Please design the closed end of a 16 mm air cylinder, which is also its mounting face. Measure from the centre of the outer face, depth inward, x right and y up as seen from outside.
- Barrel joint at 11 mm; the bore's lead-in is 0.9 mm long; O-ring 14 x 1.
- Four M6 clamp screws at (±9, ±9): heads 8.6 mm, 90° cone from depth 3.5 mm, tops sunk 0.1 mm.
- Centring hole 9 H9, 2.1 mm deep.
- M5 port on top at x = 2.6, depth 6, for fittings with a 4 mm stud.
- With the piston home, its cushion ring (12.2 mm across, with four vents 1.2 mm wide and 0.4 mm deep across its face) rests at depth 11.0, on a 12.6 mm step that begins at 13.2. The full-width metal is at 14.5, and a 7 mm screw head reaches to 8.2.
- Outline: 29 mm square with three switch slots.
- 10 bar; stop load 1.1 kN; 10,000 a year.

The piston's end dictates the inside. A recess of 13.4 mm, with its floor at 11.0 mm, takes the cushion ring and its step. The spigot ends at 13.8 mm, so the ring has 0.7 mm to give before metal meets. Behind the recess an 8 mm pocket clears the screw head, and the port's 2 mm airway drops straight into it. From there the vents in the ring let the air past, so no further air passage is needed. Its floor, at 4.5 mm, leaves 2.4 mm to the centring hole.

A tight place is between the port and the clamp screw beside it, where the screw's 90° seat leaves 0.75 mm to the M5 thread.

It is sawn from 6063-T6 profile with the outline and slots in it. Spigot, recess and pocket are turned, the rest is milled, and the cover is anodised. The port is tapped 6.5 mm deep, for 4.1 mm of full thread.

The part in CadQuery (millimetres):

```python
"""Rear cover."""

import math
import cadquery as cq

COVER_T = 11
CORNER_PITCH = 18  # mounting pattern of the size 16 flanges and feet
COVER_W = 29  # covers and plate come from one profile
SHOULDER_R = 10  # the sides curve in from the height of the corner holes
CORNER_R = 1
COVER_BREAK = 0.2
SLOT_ANGLES = (0, 180, 270)
SLOT_MOUTH = 5.5
SLOT_W = 6.9
SLOT_FLOOR = 9.3
SLOT_LIP = 12.8
SLOT_FLOOR_R = 0.9
SLOT_ROOT_R = 0.4
SLOT_LIP_R = 0.25
SLOT_MOUTH_R = 0.4
M5 = (5, 0.8)
BORE_LEAD = 0.9  # 30 degree lead-in, whose mouth is wider than the free piston seal and O-rings
SPIGOT_D = 15.95
SPIGOT_L = 2.8
SPIGOT_LEAD = 0.2
GLAND_D = 14.4  # groove for a metric O-ring 14 x 1
GLAND_W = 1.2
GLAND_LAND = BORE_LEAD  # keeps the O-ring behind the barrel's lead-in
RECESS_D = 13.4  # a cushion ring lands in this recess and has room to bulge there
COLLAR_BORE_D = 9.6
COLLAR_BORE_DEPTH = 3  # a 90 degree seat follows and leaves a wall to the port
COLLAR_HOLE_D = 6.2
PORT_OFFSET = 2.6  # ports for M5 push-in fittings and throttles
PORT_BACK = 6
PORT_TAPPED = 6.5  # full thread for a stud of 4 mm
PORT_DRILLED = 7.8
PORT_LEAD = 0.1
AIRWAY_D = 2
DRILL_POINT = 118
CENTRING_D = 9  # H9, for the centring spigot of a flange or swivel eye
CENTRING_DEPTH = 2.1
POCKET_D = 8  # clears the piston screw and takes the air from the port; its edge lies well inside the cushion ring
POCKET_FLOOR = 4.5
POCKET_AIRWAY_Y = 1
DISC_STEP = 1.3
CUSHION_T = 2.2
CUSHION_ROOM = 0.7  # before metal meets metal; the rated blow at 10 bar takes 0.6 of it
TAN30 = math.tan(math.radians(30))
CORNER = CORNER_PITCH / 2
MOUNT_CORNERS = [(-CORNER, CORNER), (CORNER, -CORNER)]
GUIDE_CORNERS = [(CORNER, CORNER), (-CORNER, -CORNER)]
ALL_CORNERS = MOUNT_CORNERS + GUIDE_CORNERS
COVER_L = COVER_T + SPIGOT_L
FRONT_RECESS_DEPTH = CUSHION_T - CUSHION_ROOM
REAR_RECESS_DEPTH = FRONT_RECESS_DEPTH + DISC_STEP
REAR_FLOOR = COVER_L - REAR_RECESS_DEPTH
COLLAR_SEAT_APEX = COLLAR_BORE_DEPTH + COLLAR_BORE_D / 2


def profile(width, length):
    """A length, from z = 0 downward, of the profile that plate, covers and barrel share: a square with curved shoulders and three T-slots."""
    half = width / 2
    top = half - SHOULDER_R + math.sqrt(SHOULDER_R**2 - (half - CORNER) ** 2)
    mid_angle = math.asin((half - CORNER) / SHOULDER_R) / 2
    mid_x = half - SHOULDER_R + SHOULDER_R * math.cos(mid_angle)
    mid_y = CORNER + SHOULDER_R * math.sin(mid_angle)
    bar = (
        cq.Workplane("XY")
        .moveTo(-top, -half)
        .lineTo(top, -half)
        .threePointArc((mid_x, -mid_y), (half, -CORNER))
        .lineTo(half, CORNER)
        .threePointArc((mid_x, mid_y), (top, half))
        .lineTo(-top, half)
        .threePointArc((-mid_x, mid_y), (-half, CORNER))
        .lineTo(-half, -CORNER)
        .threePointArc((-mid_x, -mid_y), (-top, -half))
        .close()
        .extrude(-length)
    )
    bar = bar.edges("|Z").filter(lambda e: math.isclose(abs(e.Center().y), half, abs_tol=1e-4)).fillet(CORNER_R)

    slot = (
        cq.Workplane("XY")
        .box(SLOT_LIP - SLOT_FLOOR, SLOT_W, length, centered=(False, True, False))
        .union(cq.Workplane("XY").box(half, SLOT_MOUTH, length, centered=(False, True, False)))
        .translate((SLOT_FLOOR, 0, -length))
    )
    for angle in SLOT_ANGLES:
        bar = bar.cut(slot.rotate((0, 0, 0), (0, 0, 1), angle))

    for out, across, radius in ((SLOT_FLOOR, SLOT_W, SLOT_FLOOR_R), (SLOT_LIP, SLOT_W, SLOT_ROOT_R),
                                (SLOT_LIP, SLOT_MOUTH, SLOT_LIP_R), (half, SLOT_MOUTH, SLOT_MOUTH_R)):
        bar = (
            bar.edges("|Z")
            .filter(lambda e: math.dist(sorted((abs(e.Center().x), abs(e.Center().y))), (across / 2, out)) < 1e-3)
            .fillet(radius)
        )
    return bar


def turned(outline):
    """The solid of revolution about Z of an outline of (radius, z) points."""
    return cq.Workplane("XZ").polyline(outline).close().revolve(360, (0, 0, 0), (0, 1, 0))


def drill_point(d):
    return d / 2 / math.tan(math.radians(DRILL_POINT / 2))


def hole(d, depth, lead=0, pointed=False):
    """A hole from z = 0 downward, with a 45 degree lead-in, and a flat floor or a drill's point."""
    mouth = [(d / 2 + lead, 0), (d / 2, -lead)] if lead else [(d / 2, 0)]
    return turned([(0, 0), *mouth, (d / 2, -depth), (0, -depth - pointed * drill_point(d))])


def tapped_hole(thread, tapped, drilled, lead):
    """A blind thread from z = 0 downward, with the tap drill's hole below it."""
    r, core = thread[0] / 2, (thread[0] - thread[1]) / 2
    return turned([(0, 0), (r + lead, 0), (r, -lead), (r, -tapped), (core, -tapped), (core, -drilled), (0, -drilled - drill_point(2 * core))])


def from_underside(tool, depth):
    """The hole turned over, to run upward from that depth."""
    return tool.rotate((0, 0, 0), (1, 0, 0), 180).translate((0, 0, -depth))


def cover(collar_corners, airway_y, recess_depth):
    """What both covers have: outer face at z = 0, spigot with O-ring groove, seats for collar screws, and the port."""
    r, gland = SPIGOT_D / 2, COVER_T + GLAND_LAND
    body = profile(COVER_W, COVER_T).faces(">Z").edges().chamfer(COVER_BREAK)
    body = body.union(
        turned([(0, -COVER_T), (r, -COVER_T), (r, -gland), (GLAND_D / 2, -gland), (GLAND_D / 2, -gland - GLAND_W),
                (r, -gland - GLAND_W), (r, SPIGOT_LEAD - COVER_L), (r - SPIGOT_LEAD * TAN30, -COVER_L), (0, -COVER_L)])
    )
    body = body.cut(from_underside(hole(RECESS_D, recess_depth), COVER_L))

    seat = turned([(0, 0), (COLLAR_BORE_D / 2, 0), (COLLAR_BORE_D / 2, -COLLAR_BORE_DEPTH),
                   (COLLAR_HOLE_D / 2, COLLAR_HOLE_D / 2 - COLLAR_SEAT_APEX), (COLLAR_HOLE_D / 2, -COVER_T), (0, -COVER_T)])
    for x, y in collar_corners:
        body = body.cut(seat.translate((x, y, 0)))

    port = tapped_hole(M5, PORT_TAPPED, PORT_DRILLED, PORT_LEAD)
    airway = hole(AIRWAY_D, COVER_W / 2 - airway_y - drill_point(AIRWAY_D), pointed=True)
    for tool in (port, airway):
        body = body.cut(tool.rotate((0, 0, 0), (1, 0, 0), -90).translate((PORT_OFFSET, COVER_W / 2, -PORT_BACK)))
    return body


result = (
    cover(ALL_CORNERS, POCKET_AIRWAY_Y, REAR_RECESS_DEPTH)
    .cut(hole(CENTRING_D, CENTRING_DEPTH, COVER_BREAK))
    .cut(from_underside(hole(POCKET_D, REAR_FLOOR - POCKET_FLOOR, COVER_BREAK), REAR_FLOOR))
)
```
